In each wing of a drone, one rib must pass the spar's load to two tubes and hold a rotor boom's posts. The section there runs from y 464 to 700 and is 29 deep, over skins 0.8 thick. The spar stands at y 570, with a 2 thick web between caps 8 wide and 1.5 thick. The tubes' sleeves are 22 in diameter at y 522, z 249 and 14 at y 612, z 246. In gusts the spar pushes with 400 N between them. The posts are held by 3 mm pins at y 505, z 242.5 and 253, and at y 634 and 648, z 242.5, with up to 276 N on the front post. Two leads of 5 and one of 4 pass side by side behind the spar, in a rubber sleeve. With one per wing, 300 a year are needed.

The spar loads the rib like a beam on two supports. With 400 N at y 570, the front sleeve takes 187 N, and the moment at the spar is 187 × 48 = 9.0 N m. There the rib is weakest: it is notched for both caps and cut halfway up for the web, so only about 10.7 mm of depth remains. At 3 mm thickness that gives some 160 MPa. Laminate would have little or no margin, while aluminium 7075 yields near 500 MPa.

It is flat, so it is laser-cut from plate, then tumbled and anodised for its bond. The slot opens downward, so the rib drops over the standing web.

Sleeve holes are 0.1 mm larger than the sleeves, which leaves a thin bond line. Pin holes are 3.1 mm. The leads pass a slot of 18 × 12 mm, wide enough for them and their rubber sleeve. A slot of 24 × 9 mm near the nose takes out metal that carries little.

The part in FreeCAD (millimetres):

```python
"""Inner boom rib."""

import math

import FreeCAD as App
import Part
from FreeCAD import Vector

WING_WALL = 0.8
SEAM = 0.1  # half the bond line between two half shells
BOND = 0.12  # bond line between a frame and its skin
LEAN = 0.05  # draft at the rim of a half shell, as a slope
LAND = 0.5  # half the thickness of a trailing edge
WING_TOP = ((0, 0), (0.6, 1.35), (2.5, 2.9), (7.5, 5), (15, 6.6), (30, 7.8), (45, 7.4), (65, 5.2))
WING_BOTTOM = ((0, 0), (0.6, 1.2), (2.5, 2.3), (7.5, 3.5), (15, 4.1), (28, 4.15), (42, 3.6))

WING_TE = 700
WING_RUN = ((50, 418), (1150, 564))  # x, leading edge
WING_HEIGHT = 239  # of the chord at the trailing edge
WING_INCIDENCE = 2
BOOM_X = 402
PLATE = 2
THICK_PLATE = 3
PLAY = 0.2
JOINERS = ((522, 249, 20), (612, 246, 12))  # y, z, diameter
SLEEVE_WALL = 1
SPAR_AT, CAP, RIB_SHORT = 0.45, (8, 1.5), 20  # share of the chord; cap strip; a rib ends short of the trailing edge
POST_WIDTH = 14
PIN_HOLE = 3.1
BOOM_PINS = (((505, 242.5), (505, 253)), ((634, 242.5), (648, 242.5)))
CABLE_SLOT = (18, 12)


def spline_tangents(points, ways, marks):
    """The derivatives at the points of a smooth cubic spline with these end tangents and parameters."""
    steps = [b - a for a, b in zip(marks, marks[1:])]
    tangents = [ways[0]] + [Vector() for _ in points[1:-1]] + [ways[1]]
    for _ in range(60):
        for i in range(1, len(points) - 1):
            g, h = steps[i - 1], steps[i]
            pull = (points[i] - points[i - 1]) * (3 / g ** 2) + (points[i + 1] - points[i]) * (3 / h ** 2)
            pull = pull - tangents[i - 1] * (1 / g) - tangents[i + 1] * (1 / h)
            tangents[i] = pull * (1 / (2 / g + 2 / h))
    return tangents


def make_spline(points, ways, marks):
    """The cubic spline through the points with these end tangents and parameters."""
    tangents = spline_tangents(points, ways, marks)
    poles = [points[0]]
    for i in range(len(points) - 1):
        third = (marks[i + 1] - marks[i]) / 3
        poles += [points[i] + tangents[i] * third, points[i + 1] - tangents[i + 1] * third]
    poles.append(points[-1])
    curve = Part.BSplineCurve()
    curve.buildFromPolesMultsKnots(poles, [4] + [2] * (len(points) - 2) + [4], marks, False, 3)
    return curve


def leading_edge(x):
    (x0, front0), (x1, front1) = WING_RUN
    return front0 + (front1 - front0) * (x - x0) / (x1 - x0)


def panel_seam(y):
    """The height of the seam between the two skins."""
    return WING_HEIGHT + (WING_TE - y) * math.tan(math.radians(WING_INCIDENCE))


def panel_place(p, up):
    """Puts a point (y, height) of the upper (1) or lower (-1) half aerofoil in the section, as (y, z)."""
    return Vector(p.x, panel_seam(p.x) + up * (p.y + SEAM), 0)


def foil(x, up, inset, past=0):
    """Half an aerofoil at x as (y, z): its curve and the end of its flat rear."""
    half, front = WING_TOP if up > 0 else WING_BOTTOM, leading_edge(x)
    chord, slope = WING_TE - front, half[-1][1] / (100 - half[-1][0])
    marks = [math.sqrt(along) for along, _ in half]
    points = [Vector(front + along * chord / 100, h * chord / 100 + LAND * min(along / 7.5, 1), 0) for along, h in half]
    ways = [Vector(LEAN, 1, 0) * (points[1].y / marks[1]), Vector(1, -slope, 0) * (chord * marks[-1] / 50)]
    tangents = spline_tangents(points, ways, marks)
    points = [p - Vector(-t.y, t.x, 0) * (inset / t.Length) for p, t in zip(points, tangents)]
    points[0] = Vector(points[0].x - LEAN * past, -past, 0)
    end, back = points[-1], WING_TE - RIB_SHORT
    rear = Vector(back, end.y - slope * (back - end.x), 0)
    ways = [panel_place(way, up) - panel_place(Vector(), up) for way in ways]
    return make_spline([panel_place(p, up) for p in points], ways, marks), panel_place(rear, up)


def skin_point(x, y, up, inset=0):
    """The point of the upper (1) or lower (-1) skin at x, y."""
    curve, rear = foil(x, up, inset)
    low, high = curve.FirstParameter, curve.LastParameter
    end = curve.value(high)
    if y > end.x:
        return Vector(x, y, end.y + (rear.y - end.y) * (y - end.x) / (rear.x - end.x))
    for _ in range(50):
        middle = (low + high) / 2
        if curve.value(middle).x < y:
            low = middle
        else:
            high = middle
    return Vector(x, y, curve.value(low).y)


def rib_outline(x, thickness):
    """A rib's outline as (y, z), clear of both skins over its whole thickness."""
    inset = WING_WALL + BOND
    top, top_rear = foil(x + thickness / 2, 1, inset, SEAM)
    bottom, bottom_rear = foil(x + thickness / 2, -1, inset, SEAM)
    return Part.Face(Part.Wire([
        top.toShape(),
        Part.makeLine(top.value(top.LastParameter), top_rear),
        Part.makeLine(top_rear, bottom_rear),
        Part.makeLine(bottom_rear, bottom.value(bottom.LastParameter)),
        bottom.toShape(),
    ]))


def window(left, right, low, high):
    """A cutter for a rectangle between these limits."""
    corner = Vector(min(left, right), min(low, high), -thickness)
    return Part.makeBox(abs(right - left), abs(high - low), 2 * thickness, corner)


def slot(y, z, length, height):
    """A cutter for a slot with round ends."""
    r, a, base = height / 2, (length - height) / 2, -thickness
    p1, p2 = Vector(y - a, z - r, base), Vector(y + a, z - r, base)
    p3, p4 = Vector(y + a, z + r, base), Vector(y - a, z + r, base)
    wire = Part.Wire([
        Part.LineSegment(p1, p2).toShape(),
        Part.Arc(p2, Vector(y + a + r, z, base), p3).toShape(),
        Part.LineSegment(p3, p4).toShape(),
        Part.Arc(p4, Vector(y - a - r, z, base), p1).toShape(),
    ])
    return Part.Face(wire).extrude(Vector(0, 0, 2 * thickness))


def hole(y, z, radius):
    return Part.makeCylinder(radius, 2 * thickness, Vector(y, z, -thickness))


def spar_y(x):
    front = leading_edge(x)
    return front + SPAR_AT * (WING_TE - front)


SPAR_SWEEP = (spar_y(WING_RUN[1][0]) - spar_y(WING_RUN[0][0])) / (WING_RUN[1][0] - WING_RUN[0][0])


def cap_plane(up, x):
    """The height of the middle of the upper (1) or lower (-1) spar cap at x, and its slope along the chord in degrees."""
    y, inset = spar_y(x), WING_WALL + BOND + CAP[1] / 2
    origin = skin_point(x, y, up, inset)
    outboard = skin_point(x + 20, y + 20 * SPAR_SWEEP, up, inset) - origin
    aft = skin_point(x, y + 1, up, inset) - skin_point(x, y - 1, up, inset)
    y_dir = outboard.cross(aft).cross(outboard)
    return origin.z, math.degrees(math.atan2(y_dir.z, y_dir.y))


x = BOOM_X - (POST_WIDTH + THICK_PLATE) / 2
thickness = THICK_PLATE
front = leading_edge(x)
spar_middle = (cap_plane(1, x)[0] + cap_plane(-1, x)[0]) / 2

cutters = []
for up in (1, -1):
    cap_z, tilt = cap_plane(up, x)
    notch = window(-CAP[0] / 2 - 0.3, CAP[0] / 2 + 0.3, -up * (CAP[1] / 2 + BOND), up * 5)
    notch.Placement = App.Placement(Vector(spar_y(x), cap_z, 0), App.Rotation(Vector(0, 0, 1), tilt))
    cutters.append(notch)

spar_half = PLATE / 2 + PLAY
spar_top = spar_middle + 0.1
cutters.append(window(spar_y(x) - spar_half, spar_y(x) + spar_half, spar_top - 30, spar_top))

# The slot for the cables
cutters.append(slot(spar_y(x) + 10 + max(CABLE_SLOT[0] / 2, 9), spar_middle - 0.5, *CABLE_SLOT))
cutters.append(slot(front + 24, panel_seam(front + 24) + 2, 24, 9))

for y, z, diameter in JOINERS:
    cutters.append(hole(y, z, diameter / 2 + SLEEVE_WALL + 0.05))

# For the cross pins of both posts
for y, z in BOOM_PINS[0] + BOOM_PINS[1]:
    cutters.append(hole(y, z, PIN_HOLE / 2))

rib = rib_outline(x, thickness).translated(Vector(0, 0, -thickness / 2)).extrude(Vector(0, 0, thickness))
for cutter in cutters:
    rib = rib.cut(cutter)

result = rib
Part.show(result)
```
